Power modules in a wall-mounted motor drive give off 715 W, which this part passes to dusty, wet air that enters at 50 °C and is blown upward at an estimated 185 m³/h. From the centre of a 248 x 162 mm window in a deck, three 20 x 93 mm rectifier packs of 65 W lie at x -109, -84 and -59, y 20, with M5 screws 80 mm apart, and a 162 x 122 mm transistor module of 520 W lies at x 40, y 0, with eight M5 screws at pitches of 50 and 110 mm. The part closes the window from behind on ten M5 screws (x ±44 and ±128, y ±87; x ±130, y 0) and a 3 mm square rubber ring of 275 x 191 mm; the deck is machined only down to y -102, the room behind it is 92 mm deep, 289 mm wide and runs from y -283 to 105, and 4,000 are needed a year.

Air flows one way past every fin, so a constant section does the job, and I extrude it in 6063-T6 and saw it to 282 mm. Its 24 fins are 76 mm high at 12 mm pitch: 24 x 2 x 0.076 x 0.282 = 1.03 m², or 715 / 1.03 = 694 W/m². They taper from 3.6 to 2.8 mm, and their tips end 3 mm short of the wall.

The base is 13 mm thick. Its 24 M5 holes are 9 mm deep and leave 4 mm of metal, so none opens into the wet channel. The front is milled flat for the modules.

The rubber ring lies in a groove 5 mm wide and 2.3 mm deep, which squeezes it by 0.7 / 3 = 23% and leaves it room to spread sideways. The deck screws sit inside the ring, so their holes need no seals. Below y -102 the face is cut back 0.5 mm; there the rough deck would otherwise hold the sink off its seat.

CAD program (build123d, mm):

```python
"""Heat sink."""

from build123d import *

MAINS_X, MOTOR_X = -84, 40  # middles of the two power paths
MODULE_Y = 325
SINK_W, SINK_Y, SINK_BASE = 284, (-180, 102), 13
FINS, FIN_PITCH, FIN_ROOT, FIN_TIP, FIN_H = 24, 12, 3.6, 2.8, 76
FIN_ROOT_R, FIN_TIP_R = 2, 1
SINK_SCREWS = [(x, y) for x in (-128, -44, 44, 128) for y in (-87, 87)] + [(-130, 0), (130, 0)]
SINK_SEAL = (275, 191, 9)
SINK_GROOVE = (5, 2.3)
SINK_THREAD = 9
SINK_RELIEF = 0.5  # below the seal, so that the sink bears on the deck's milled seat only
POLE_PITCH = 25
MAINS_POLES = [MAINS_X + k * POLE_PITCH for k in (-1, 0, 1)]
PACK_Y = 345
PACK_HOLES = 80
PACK_SCREWS = [(x, PACK_Y + s * PACK_HOLES / 2) for x in MAINS_POLES for s in (-1, 1)]
IGBT_HOLES = 110
PHASE_PITCH = 50
IGBT_SCREWS = [((k - 1.5) * PHASE_PITCH, s * IGBT_HOLES / 2) for k in range(4) for s in (-1, 1)]


def shifted(points, by):
    return [(x + by[0], y + by[1]) for x, y in points]


def level(z):
    """Sketch plane x, y."""
    return Plane.XY.offset(z)


def across(y):
    """Sketch plane x, z; it faces -y."""
    return Plane.XZ.offset(-y)


def rect(plane, u0, u1, v0, v1, radius=0):
    with BuildSketch(plane) as sketch:
        with Locations(((u0 + u1) / 2, (v0 + v1) / 2)):
            Rectangle(abs(u1 - u0), abs(v1 - v0))
        if radius:
            fillet(sketch.vertices(), radius)
    return sketch.sketch


def discs(plane, points, diameter):
    with BuildSketch(plane) as sketch:
        with Locations(*points):
            Circle(diameter / 2)
    return sketch.sketch


def outline(plane, points, radius=0):
    clockwise = sum((b[0] - a[0]) * (b[1] + a[1]) for a, b in zip(points, [*points[1:], points[0]])) > 0
    with BuildSketch(plane) as sketch:
        Polygon(*(points[::-1] if clockwise else points), align=None)
        if radius:
            fillet(sketch.vertices(), radius)
    return sketch.sketch


def cut(sketch, amount, taper=0):
    extrude(sketch, amount, taper=taper, mode=Mode.SUBTRACT)


def seal_ring(plane, width):
    w, h, r = SINK_SEAL
    with BuildSketch(plane) as sketch:
        RectangleRounded(w + width, h + width, r + width / 2)
        RectangleRounded(w - width, h - width, r - width / 2, mode=Mode.SUBTRACT)
    return sketch.sketch


def sink_section(plane):
    corners = [(SINK_W / 2, -SINK_BASE), (SINK_W / 2, 0), (-SINK_W / 2, 0), (-SINK_W / 2, -SINK_BASE)]
    for k in range(FINS):
        x, tip = (k - (FINS - 1) / 2) * FIN_PITCH, -SINK_BASE - FIN_H
        corners += [(x - FIN_ROOT / 2, -SINK_BASE), (x - FIN_TIP / 2, tip), (x + FIN_TIP / 2, tip), (x + FIN_ROOT / 2, -SINK_BASE)]
    with BuildSketch(plane) as profile:
        add(outline(Plane.XY, corners))
        fillet(profile.vertices().group_by(Axis.Y)[1].sort_by(Axis.X)[1:-1], FIN_ROOT_R)
        fillet(profile.vertices().group_by(Axis.Y)[0], FIN_TIP_R)
    return profile.sketch


def sink_taps():
    """M5 holes for the deck screws, the rectifier packs and the transistor module."""
    return SINK_SCREWS + shifted(PACK_SCREWS, (0, -MODULE_Y)) + shifted(IGBT_SCREWS, (MOTOR_X, 0))


with BuildPart() as sink:
    extrude(sink_section(across(SINK_Y[1])), SINK_Y[1] - SINK_Y[0])
    cut(rect(level(0), -SINK_W, SINK_W, SINK_Y[0], -SINK_Y[1]), -SINK_RELIEF)
    cut(seal_ring(level(0), SINK_GROOVE[0]), -SINK_GROOVE[1])
    cut(discs(level(0), sink_taps(), 5), -SINK_THREAD)

result = sink.part
```
